Please design the main piece of a clamp that holds a rod at right angles to a drum rack tube. Origin on the tube's axis: Z along the tube, X towards the rod, Y along the rod.

- Tube 38.1 mm; a hinged arm closes its -X half.
- Arm: knuckle 21.2 mm wide on a 6 mm pin at X0 Y-28. Opened 52°, its heel stops at X4.5.
- Collar bolt: 13 mm eye, 10.5 wide, on a 6 mm pin at X8.5 Y28; pulls 4.2 kN towards -X.
- Rods of 9.5 to 28.6 mm at Z0, pressed in from +X.
- Two jaw bolts: 12 mm eyes, 10.5 wide, at Y-8, on 5 mm pins at X35 Z±20.5; each pulls 2.1 kN towards +X. The upper swings back over the top; the lower drops 26° and rests.
- Memory lock tongues, 10 wide, 3 high, 3 long, beside tube and rod.

Sweat and damp. 20,000 a year; one die slide, drilling but no milling.

Tube and rod press on opposite sides, so a die opening along X forms both seats. I use die-cast A380 aluminium, powder coated, with the pin holes drilled.

The half bore has a radius of 19.2 mm, relieved 0.3 mm at its crown so that the tube sits on two lands nearer the pins. The rod lies in a 130° V, 4.5 mm deep; it is deep enough for the thickest rod to touch the flanks, yet the thinnest still stands proud.

A 22 mm gap gives the knuckle 0.4 mm each side and leaves lugs about 9.5 mm thick. Eye slots start 11 mm wide and widen with draft. A ledge stops the upper jaw bolt while the clamp is off its tube; on the tube, the bolt leans against the tube first, about 15° past upright. A 3 mm sill below the block carries the lower one.

The one slide cores the middle from below, leaving about 4 mm behind the bore and two ribs. Notches 11 mm wide and 4 mm long take the tongues. Shallow flats on the sides seat the jaw pins' heads square.

CAD program (CadQuery, mm):

```python
"""Body. The origin is not the brief's: here the tube's axis stands at X-26.5 Y8. The axes point the same ways."""

import cadquery as cq
from math import acos, asin, cos, degrees, radians, sin, sqrt, tan

DRAFT = 1
SLOT_DRAFT = 1.5
CORE_DRAFT = 2
EDGE_R, POCKET_R, SEAM_R = 0.6, 1.2, 0.25
MARK_DEPTH = 0.4  # round ejector marks
BORE_R = 19.2  # takes the standard 38.1 mm (1.5 inch) rack tube after coating
BORE_X, BORE_Y, COLLAR_H, LIP_GAP = -26.5, 8, 42, 4
CROWN_R, CROWN_DEPTH = 18.3, 0.3  # a relief in the body's half bore seats the tube on two lands, nearer the pins
HINGE_Y, LUG_R, SHOULDER_X = -20, 7, -22
LUG_GAP = 22  # leaves lugs thin enough to cast sound
LIP_Y, LIP_T = 43.5, 11
LIP_ROOT_X, LIP_ROOT_R, LUG_ROOT_R = -4, 11, 2
SWING_X, SWING_Y = -18, 36
LIP_MARK_D, LIP_MARK_Y, LIP_MARK_Z = 4.5, 31, 14.5
RELIEF_R = 8
FORK_SLOT = 9
BLOCK_T, BLOCK_L, BLOCK_H = 14, 60, 55
RAMP_TOP, RAMP_FOOT = -0.6, -3
RAMP_R = 2.5  # at the foot of the lower ramp
BLOCK_V = (130, 4.5)
V_BLEND_R = 6
V_ROOT_R = 2
PIVOT_X, PIVOT_Z = 8.5, 20.5
PAD_Z, PAD_H, PAD_SPAN, PAD_DRAFT = 20, 12.5, 58.5, 0.6  # sunk flats under the heads of the jaw pins
KEY_W, KEY_DEPTH, KEY_R, V_KEY_X, BORE_KEY_X = 11, 4, 2, 2.5, -3.5  # notches for the tongues of memory locks
EYE_SLOT, EYE_PLAY = 11, 0.6  # at the slots' floors; at the pins, the draft leaves the eyes 0.8 of side play
LEDGE_Z = 24.7  # stops the upper jaw bolt when it is thrown back with no tube in the clamp
SILL_X, SILL_W, SILL_BASE, SILL_T = 2, 18, 34, 3  # a bridge under the lower jaw bolt carries the open jaw
CORE_PLAN = [(5, -23.5), (5, 23.5), (0, 26), (-4.5, 26), (-9.5, 31), (-16.5, 26), (-16.5, -26), (0, -26)]
CORE_W, BORE_WALL = 21, 4
BODY_CORES = [(-23.5, 17.5), (0, 12), (23.5, 14.5)]  # from below, between two ribs: y of the middle, z of the roof
EAR_POCKETS = [(5.5, y, 18, 13, 12) for y in (17.5, -17.5)]  # in the flat above the V
COLLAR_EYE_D = 13
JAW_EYE_D = 12
COLLAR_PIN_D, JAW_PIN_D, PIN_PLAY = 6, 5, 0.2
SLOPE = tan(radians(DRAFT))
REACH = BORE_Y - HINGE_Y
LIP_X = BORE_X + LIP_GAP / 2
WRAP = degrees(asin((BORE_R + LUG_R) / REACH))  # beyond this angle each half bore runs out straight, tangent to the hinge
LIP_WRAP = 90 - degrees(asin(LIP_GAP / 2 / BORE_R))  # on the bolt's side it bears on the tube right up to the lip
COLLAR_HOLE, JAW_PIN_HOLE = COLLAR_PIN_D + PIN_PLAY, JAW_PIN_D + PIN_PLAY
COLLAR_PINS = [(BORE_X, HINGE_Y), (SWING_X, SWING_Y)]
JAW_PINS = [(PIVOT_X, PIVOT_Z), (PIVOT_X, -PIVOT_Z)]


def both_sides(*half):
    """An outline that is symmetric about its first axis."""
    return [*half, *[(u, -v) for u, v in reversed(half) if v]]


def polar(centre, radius, angle):
    """A point on a circle."""
    return centre[0] + radius * cos(radians(angle)), centre[1] + radius * sin(radians(angle))


def drafted(outline, low, high, angle, neutral=0):
    """A prism whose sides lean inwards on the way up; the outline, counterclockwise, is its section at the neutral height."""
    corners = [cq.Vector(u, v, 0) for u, v in outline]
    normals = [cq.Vector(0, 0, 1).cross(b - a).normalized() for a, b in zip(corners, corners[1:] + corners[:1])]
    leans = [(m + n) * (1 / (1 + m.dot(n))) for m, n in zip(normals[-1:] + normals[:-1], normals)]
    floor, roof = [
        [corner + lean * ((z - neutral) * tan(radians(angle))) + cq.Vector(0, 0, z) for corner, lean in zip(corners, leans)]
        for z in (low, high)
    ]
    sides = zip(floor, floor[1:] + floor[:1], roof[1:] + roof[:1], roof)
    faces = [cq.Face.makeFromWires(cq.Wire.makePolygon(list(ring), close=True)) for ring in (floor, roof, *sides)]
    return cq.Workplane(obj=cq.Solid.makeSolid(cq.Shell.makeShell(faces)))


def pocket(floor, wide, high, way=(1, 0, 0), taper=CORE_DRAFT, radius=POCKET_R, deep=BLOCK_L):
    """The room of a core, which widens from its floor the way that it is drawn out."""
    u, v = high / 2, wide / 2
    room = drafted([(u, -v), (u, v), (-u, v), (-u, -v)], 0, deep, -taper).edges().fillet(radius)
    return cq.Workplane(obj=room.val().moved(cq.Location(cq.Plane(tuple(floor), (0, 0, 1), way))))


def pockets(table):
    return [pocket(floor, wide, high) for *floor, wide, high in table]


def half_width(angle, depth):
    """Of a V at its mouth."""
    return depth * tan(radians(angle / 2))


def flared(half, x):
    """The space between two flanks, half its height at x, which widens towards the collar."""
    rise = BLOCK_L * tan(radians(SLOT_DRAFT))
    return (
        cq.Workplane("XZ", origin=(0, BLOCK_L, 0))
        .polyline(both_sides((x + BLOCK_L, half - rise), (x - BLOCK_L, half + rise)))
        .close()
        .extrude(2 * BLOCK_L)
    )


def body_core(y, roof):
    """A room between the bore's wall and the V's, open at the underside."""
    u, v = BLOCK_L / 2, CORE_W / 2
    heights = (roof - BLOCK_H, roof, SLOT_DRAFT, -COLLAR_H / 2)
    band = [(-u, y - v), (u, y - v), (u, y + v), (-u, y + v)]
    room = drafted(CORE_PLAN, *heights).intersect(drafted(band, *heights))
    if y > BORE_Y - BORE_R - BORE_WALL:  # the room beside the hinge clears the bore's wall
        low, high = [BORE_R + BORE_WALL + (z + COLLAR_H / 2) * tan(radians(SLOT_DRAFT)) for z in (-BLOCK_H, BLOCK_H)]
        wall = cq.Workplane(obj=cq.Solid.makeCone(low, high, 2 * BLOCK_H, cq.Vector(BORE_X, BORE_Y, -BLOCK_H)))
        room = room.cut(wall.rotate((BORE_X, BORE_Y, 0), (BORE_X, BORE_Y, 1), 180))
    return room.edges().fillet(POCKET_R)


def lip_slot():
    """The room of the collar bolt's eye, whose floor runs round the pin."""
    radius = COLLAR_EYE_D / 2 + EYE_PLAY
    return (
        cq.Workplane("XY")
        .transformed(rotate=(0, 0, SLOT_DRAFT), offset=(SWING_X, SWING_Y, -BLOCK_H / 2))
        .moveTo(0, -radius)
        .threePointArc(polar((0, 0), radius, -45), (radius, 0))
        .lineTo(2 * radius, 0)
        .lineTo(2 * radius, 2 * radius)
        .lineTo(-2 * radius, 2 * radius)
        .lineTo(-2 * radius, -radius)
        .close()
        .extrude(BLOCK_H)
        .intersect(flared(EYE_SLOT / 2, SWING_X + radius))
        .edges()
        .fillet(POCKET_R)
    )


drilled = True

side, top, collar, eye_room = BLOCK_L / 2, BLOCK_H / 2, COLLAR_H / 2, JAW_EYE_D / 2 + EYE_PLAY
crown, v_root, v_half = BORE_X + BORE_R + CROWN_DEPTH, BLOCK_T - BLOCK_V[1], half_width(*BLOCK_V)

# half bore, hinge lug and lip
bore, hinge = (BORE_X, BORE_Y), (BORE_X, HINGE_Y)
shift = crown - CROWN_R - BORE_X
land = degrees(acos((BORE_R**2 - CROWN_R**2 + shift**2) / (2 * shift * BORE_R)))  # where the relief meets the bore
cheek_x, cheek_y = polar(hinge, LUG_R, 270 - DRAFT)
plan = (
    cq.Workplane("XY", origin=(0, 0, -BLOCK_H))
    .moveTo(*polar(hinge, LUG_R, 180 - WRAP))
    .threePointArc(polar(hinge, LUG_R, 225 - (WRAP + DRAFT) / 2), (cheek_x, cheek_y))
    .lineTo(SHOULDER_X, cheek_y - (SHOULDER_X - cheek_x) * SLOPE)
    .lineTo(SHOULDER_X, -side - SHOULDER_X * SLOPE)
    .lineTo(0, -side)
    .lineTo(BLOCK_T, -side + BLOCK_T * SLOPE)
    .lineTo(BLOCK_T, side - BLOCK_T * SLOPE)
    .lineTo(LIP_ROOT_X, side - LIP_ROOT_X * SLOPE)
    .lineTo(LIP_X + LIP_T, LIP_Y)
    .lineTo(LIP_X, LIP_Y - LIP_T * SLOPE)
    .lineTo(*polar(bore, BORE_R, LIP_WRAP))
    .threePointArc(polar(bore, BORE_R, (LIP_WRAP + land) / 2), polar(bore, BORE_R, land))
    .threePointArc((crown, BORE_Y), polar(bore, BORE_R, -land))
    .threePointArc(polar(bore, BORE_R, -(WRAP + land) / 2), polar(bore, BORE_R, -WRAP))
    .close()
    .extrude(2 * BLOCK_H)
    .edges("|Z")
    .edges(cq.selectors.NearestToPointSelector((LIP_ROOT_X, side, 0)))
    .fillet(LIP_ROOT_R)
)

# V block, and its ramps down to the collar
section = (
    cq.Workplane("XZ", origin=(0, BLOCK_L, 0))
    .polyline(both_sides((v_root, 0), (BLOCK_T, v_half), (BLOCK_T, top - (BLOCK_T - RAMP_TOP) * SLOPE),
                         (RAMP_TOP, top), (RAMP_FOOT, collar + RAMP_FOOT * SLOPE), (2 * BORE_X, collar + 2 * BORE_X * SLOPE)))
    .close()
    .extrude(2 * BLOCK_L)
)
for x, z, radius in [(v_root, 0, V_ROOT_R), (BLOCK_T, v_half, V_BLEND_R), (BLOCK_T, -v_half, V_BLEND_R),
                     (RAMP_FOOT, -collar, RAMP_R)]:
    section = section.edges("|Y").edges(cq.selectors.NearestToPointSelector((x, 0, z))).fillet(radius)
body = plan.intersect(section)

# sill
sill = drafted([(-SILL_W / 2, -SILL_T), (SILL_W / 2, -SILL_T), (SILL_BASE / 2, 1), (-SILL_BASE / 2, 1)],
               0, BLOCK_T - SILL_X, DRAFT)
body = body.union(cq.Workplane(obj=sill.val().moved(cq.Location(cq.Plane((SILL_X, 0, -top), (0, 1, 0), (1, 0, 0))))))

# slots for the bolts' eyes, the V's key notches and pockets
for room in [
    lip_slot(),
    pocket((PIVOT_X - eye_room, 0, top), EYE_SLOT, 2 * (top - PIVOT_Z + eye_room), taper=SLOT_DRAFT),
    pocket((2 * RAMP_FOOT, 0, top), FORK_SLOT, 2 * (top - LEDGE_Z), taper=SLOT_DRAFT),
    pocket((PIVOT_X - eye_room, 0, -PIVOT_Z), EYE_SLOT, 2 * eye_room, taper=SLOT_DRAFT),
    *[pocket((V_KEY_X, y, 0), 2 * KEY_DEPTH, KEY_W, radius=KEY_R) for y in (side, -side)],
    *pockets(EAR_POCKETS),
]:
    body = body.cut(room)
body = body.edges().fillet(EDGE_R)

# seam along the parting
seam_h = BLOCK_H - 3 * EDGE_R
body = body.union(cq.Workplane(cq.Plane((0, -side, -seam_h / 2), (0, 1, 0), (0, 0, 1))).circle(SEAM_R).extrude(seam_h))

# flats for the pin heads
for y in (side, -side):
    for z in (PAD_Z, -PAD_Z):
        body = body.cut(pocket((0, y, z), BLOCK_L - PAD_SPAN, PAD_H, taper=PAD_DRAFT, radius=SEAM_R))

# gap between the lugs
relief_x = LUG_R / 2
relief_y = sqrt(RELIEF_R**2 - relief_x**2)
gap = (
    cq.Workplane("XY", origin=(BORE_X, HINGE_Y, -BLOCK_H / 2))
    .moveTo(relief_x, -REACH / 2)
    .lineTo(relief_x, -relief_y)
    .threePointArc((RELIEF_R, 0), (relief_x, relief_y))
    .lineTo(relief_x, REACH / 2)
    .lineTo(relief_x - REACH, REACH / 2)
    .lineTo(relief_x - REACH, -REACH / 2)
    .close()
    .extrude(BLOCK_H)
    .intersect(flared(LUG_GAP / 2, BORE_X))
    .edges()
    .fillet(LUG_ROOT_R)
)
body = body.cut(gap)

# the bore's key notch, cores and ejector marks
body = body.cut(pocket((BORE_KEY_X, BORE_Y, collar), KEY_W, 2 * KEY_DEPTH, (-1, 0, 0)))
for core in BODY_CORES:
    body = body.cut(body_core(*core))
body = body.cut(
    cq.Workplane("YZ", origin=(LIP_X, 0, 0))
    .pushPoints([(LIP_MARK_Y, LIP_MARK_Z), (LIP_MARK_Y, -LIP_MARK_Z)])
    .circle(LIP_MARK_D / 2)
    .extrude(MARK_DEPTH)
)
if drilled:
    body = body.cut(
        cq.Workplane("XY", origin=(0, 0, -BLOCK_H)).pushPoints(COLLAR_PINS).circle(COLLAR_HOLE / 2).extrude(2 * BLOCK_H)
    )
    body = body.cut(
        cq.Workplane("XZ", origin=(0, BLOCK_L, 0)).pushPoints(JAW_PINS).circle(JAW_PIN_HOLE / 2).extrude(2 * BLOCK_L)
    )

result = body
```
